Nine of these push in turn on the tilted plate of a hydraulic motor, each through a bronze shoe with a ball end.

- Each runs in a reamed 16 mm bore in an iron block, 41 mm deep.
- The shoe's ball is 11.95 mm, on a 7 mm neck. Its centre moves from 4 mm inside the bore's mouth to 12 mm outside it. The shoe tilts by 15 degrees and must also be pulled back by the joint.
- The shoe's sole is fed with oil from the bore, through the joint.
- Pressure: 220 bar. The tilt adds 1.2 kN sideways.
- Up to 2,040 strokes a minute, in clean hydraulic oil.
- At least 20 mm must stay guided.
- 5,400 a year.

The joint comes first. A 12 mm socket takes the shoe's ball, and a thin lip is swaged round it after assembly. The lip closes to about 9.7 mm, so the ball can't pull out. At 15 degrees its edge still clears the shoe's neck by 0.3 mm. Case-hardened 16MnCr5 suits this: the skirt is hard and ground, and the lip is kept soft for swaging.

The push is 22 MPa × 201 mm² = 4.4 kN, which the socket bears with about 40 MPa over its full cross-section.

The skirt is 15.97 mm across and reaches 36 mm behind the ball's centre. With the ball furthest out, 24 mm stay in the bore. Furthest in, about 1 mm is left to its floor.

A 10 mm hole, 26 mm deep, takes some 16 g out of each piston and leaves a 3 mm wall. From its end a 2 mm hole leads on into the socket and feeds the shoe.

CAD program (CadQuery, mm):

```python
"""Piston. z = 0 is its socket's centre; the lip is swaged round the slipper's ball."""

from math import radians, tan
import cadquery as cq

DRILL_POINT, LEAD_IN = 118, 0.5
PISTON_D = 16
PISTON_LENGTH = 36
PISTON_HOLLOW = 10
PISTON_DEPTH = 26
PISTON_PLAY = 0.03
PISTON_BALL = 12
PISTON_LIP = 3.5
PISTON_LIP_D = 12.5
PISTON_SHOULDER = -1
OIL_HOLE = 2

PISTON_FIT = PISTON_D - PISTON_PLAY

piston = (
    cq.Workplane("XZ")
    .polyline([
        (0, -PISTON_LENGTH),
        (PISTON_FIT / 2, -PISTON_LENGTH),
        (PISTON_FIT / 2, PISTON_SHOULDER),
        (PISTON_LIP_D / 2, PISTON_LIP),
        (0, PISTON_LIP),
    ])
    .close()
    .revolve(360, (0, 0, 0), (0, 1, 0))
    .faces("<Z").edges().chamfer(LEAD_IN)
)

hollow_end = PISTON_DEPTH - PISTON_LENGTH
hollow = (
    cq.Workplane("XZ")
    .polyline([
        (0, -PISTON_LENGTH),
        (PISTON_HOLLOW / 2, -PISTON_LENGTH),
        (PISTON_HOLLOW / 2, hollow_end),
        (0, hollow_end + PISTON_HOLLOW / 2 / tan(radians(DRILL_POINT / 2))),
    ])
    .close()
    .revolve(360, (0, 0, 0), (0, 1, 0))
)

oil_hole = cq.Workplane("XY").circle(OIL_HOLE / 2).extrude(PISTON_DEPTH - PISTON_LENGTH)

result = (
    piston
    .cut(cq.Workplane("XY").sphere(PISTON_BALL / 2))
    .cut(hollow)
    .cut(oil_hole)
)
```
